Two of these blades drive a pusher drone at 12,000 rpm. The motor gives 0.07 N m steadily, and the pair should make about 5 N of static thrust. For landing the motor is braked and the airflow folds each blade 90° aft; spinning throws it out again.

Datum: the folding pin, 2 mm thick, across the hub at 13 mm from the shaft. The hub's fork is 4.7 mm wide. Its floor lies 3.5 mm ahead of the pin and its inner wall 3.5 mm toward the shaft; these are the stops for open and folded. A nut of 6.5 mm radius stands on the shaft to 28.5 mm aft of the pin, and the folded blade must clear it. In the plane that the blades sweep, nothing else is within 150 mm of the shaft. Stones and grass will hit it. 20,000 a year.

The motor's torque fixes the size: a propeller 178 mm across with 127 mm pitch takes about 0.07 N m at 12,000 rpm. So the blade reaches 76 mm from its pin, and its angle falls from 44° near the root to 13° at the tip.

At that speed it pulls on the pin with about 170 N. The eye keeps 2.15 mm of material on either side of a 2.2 mm hole and is 4.4 mm wide, so it sees 9 MPa. Two flats beside the eye, 3.45 mm from the pin, rest on the fork's floor when open and on its wall when folded.

The chord is widest, 16 mm, at 50 mm from the shaft. Folded, the blade stays about 9 mm from the shaft's axis and clears the nut.

Glass-filled nylon is stiff and survives grass. The injection mould parts along the twisted chords, with a side core for the pin hole. The gate sits on a flat, cut 0.4 mm deep, at the back of the eye, where its stub can't touch the hub.

The model, in CadQuery:

```python
"""Blade. X runs out from the folding pin, Z aft."""

import math
import cadquery as cq

DRAFT = 1
FORK = 4.7
FOLD_R = 13
EYE_R = 3.45
PIN_HOLE = 2.2
EYE_PLAY = 0.2
GATE_FLAT = 0.4  # on the blade's eye; it keeps the gate's stub clear of the hub
PROP_D = 178
PROP_PITCH = 127
BLADE_ROWS = [(21, 7.5, 3.2), (30, 11.5, 3), (40, 15, 2.6), (50, 16, 2.2), (60, 15.5, 1.9), (70, 14.5, 1.6), (80, 12.5, 1.3), (PROP_D / 2, 8, 1)]  # radius, chord, thickness


def fall(s):
    return s * s * (1.4 - 0.4 * s)


def flank(nose, crest, tail):
    """One side of an aerofoil: a quarter ellipse to its crest, then a cubic to its tail."""
    front = [(crest[0] + (nose[0] - crest[0]) * math.cos(a), nose[1] + (crest[1] - nose[1]) * math.sin(a)) for a in map(math.radians, range(15, 91, 15))]
    rear = [(crest[0] + (tail[0] - crest[0]) * s, crest[1] + (tail[1] - crest[1]) * fall(s)) for s in (0.24, 0.45, 0.64, 0.82, 1)]
    return front + rear


def aerofoil(place, nose, crest, keel, tail, edge):
    outline = (*flank(nose, crest, (tail[0], tail[1] + edge / 2))[::-1], nose, *flank(nose, keel, (tail[0], tail[1] - edge / 2)))
    points = [place(*p) for p in outline]
    return cq.Wire.assembleEdges([cq.Edge.makeSpline(points, parameters=list(range(len(points)))), cq.Edge.makeLine(points[-1], points[0])])


def blade_ribs():
    ribs = []
    for radius, chord, thick in BLADE_ROWS:
        a = math.atan(PROP_PITCH / (2 * math.pi * radius))
        place = lambda c, h, x=radius - FOLD_R, a=a: cq.Vector(x, -c * math.cos(a) - h * math.sin(a), c * math.sin(a) - h * math.cos(a))
        ribs.append((place, (-0.45 * chord, 0), (-0.1 * chord, 0.65 * thick), (-0.15 * chord, -0.35 * thick), (0.55 * chord, 0), 0.6))
    return ribs


def lofted(ribs):
    return cq.Workplane(obj=cq.Solid.makeLoft([aerofoil(*r) for r in ribs]))


flat = [(0, EYE_R - EYE_PLAY), (2, EYE_R), (6.2, EYE_R), (12, 1.2)]  # the two flats are its stops
eye = (
    cq.Workplane("XZ")
    .circle(EYE_R - EYE_PLAY)
    .extrude(FORK, both=True)
    .moveTo(GATE_FLAT + EYE_PLAY - 1.5 * EYE_R, 0)
    .rect(EYE_R, 2 * EYE_R)
    .cutThruAll()
    .polyline([(x, -z) for x, z in flat] + flat[::-1])
    .close()
    .extrude(FORK, both=True)
)

blade = (
    cq.Workplane("XY")
    .rect(30, FORK - 0.3)
    .extrude(5, both=True, taper=DRAFT)
    .intersect(eye)
    .union(lofted(blade_ribs()))
    .cut(cq.Workplane("XZ").circle(PIN_HOLE / 2).extrude(FORK, both=True))
)

result = blade
```
